We need 300 push rods a year for a classroom robot arm. Each joins a crank to the tail of the forearm, with pivots 135 mm apart on M4 screws that measure 3.91 mm over their threads. Both ends sit in forks 6.1 mm wide, whose throats lie 10 mm or more from the pivot. With the servo stalled the rod sees 40 N, in push or pull. Play at the pivots shows up as lost motion at the claw.

Push is the harder case, since a slender rod buckles long before it crushes. A bar 6 mm wide and 5.5 mm thick, with a 0.6 mm flute on one face, has a least second moment of about 68 mm⁴. In PLA, at 3,000 MPa, it buckles at π² x 3,000 x 68 / 135² = 110 N, against 40.

The 5.5 mm thickness leaves 0.3 mm a side in the forks. The eyes have a 5.5 mm radius, which leaves 3.5 mm of plastic round the hole and stays clear of the throats. They blend into the bar with 12 mm hollows.

The rod is printed flat and solid, so the beads run along the load. Both holes are reamed to 4.03 mm in one jig, which holds the 135 mm and leaves 0.12 mm of play on the screws.

CAD program (CadQuery, mm):

```python
"""Straight rod."""

import math
import cadquery as cq

ARM_LENGTH = 135
PIVOT_BORE = 4.03
LEAD_IN = 0.4
ROD_EYE_R, ROD_W = 5.5, 6
STRAIGHT_ROD_Y = (16.5, 22)
FLUTE = 0.6


def side(y):
    """The workplane at y, with x and z as its axes; a positive extrusion runs toward -y."""
    return cq.Workplane("XZ", origin=(0, y, 0))


def bore(at, y0, y1):
    """A pivot's bore from y0 to y1, with a lead-in at each mouth."""
    r = PIVOT_BORE / 2
    return (
        cq.Workplane("XY", origin=(at[0], 0, at[1]))
        .polyline([(0, y0), (r + LEAD_IN, y0), (r, y0 + LEAD_IN), (r, y1 - LEAD_IN), (r + LEAD_IN, y1), (0, y1)])
        .close()
        .revolve(360, (0, 0), (0, 1))
    )


def rod_outline(plane, length, eye, width):
    """Two eyes that blend into a bar."""
    blend = 12
    reach = eye + blend + 0.05
    half = width / 2
    x, z = math.sqrt(reach**2 - (half + blend) ** 2), half + blend
    # A short straight runs from each eye to its blend, touching both
    angle = math.atan2(z, x) + math.acos((eye + blend) / reach)
    ex, ez = eye * math.cos(angle), eye * math.sin(angle)
    bx, bz = x - blend * math.cos(angle), z - blend * math.sin(angle)
    return (
        plane.moveTo(ex, ez)
        .lineTo(bx, bz)
        .tangentArcPoint((x, half), relative=False)
        .lineTo(length - x, half)
        .tangentArcPoint((length - bx, bz), relative=False)
        .lineTo(length - ex, ez)
        .threePointArc((length + eye, 0), (length - ex, -ez))
        .lineTo(length - bx, -bz)
        .tangentArcPoint((length - x, -half), relative=False)
        .lineTo(x, -half)
        .tangentArcPoint((bx, -bz), relative=False)
        .lineTo(ex, -ez)
        .threePointArc((-eye, 0), (ex, ez))
        .close()
    )


def flute(length, width, y0, y1):
    w = width - 2 * 1.3
    return side(y1).center(length / 2, 0).slot2D(length - 2 * 14 + w, w).extrude(y1 - y0)


rod = (
    rod_outline(side(STRAIGHT_ROD_Y[1]), ARM_LENGTH, ROD_EYE_R, ROD_W)
    .extrude(STRAIGHT_ROD_Y[1] - STRAIGHT_ROD_Y[0])
    .faces("<Y or >Y")
    .edges()
    .chamfer(LEAD_IN)
    .cut(flute(ARM_LENGTH, ROD_W, STRAIGHT_ROD_Y[1] - FLUTE, STRAIGHT_ROD_Y[1]))
)
for x in (0, ARM_LENGTH):
    rod = rod.cut(bore((x, 0), *STRAIGHT_ROD_Y))

result = rod
```
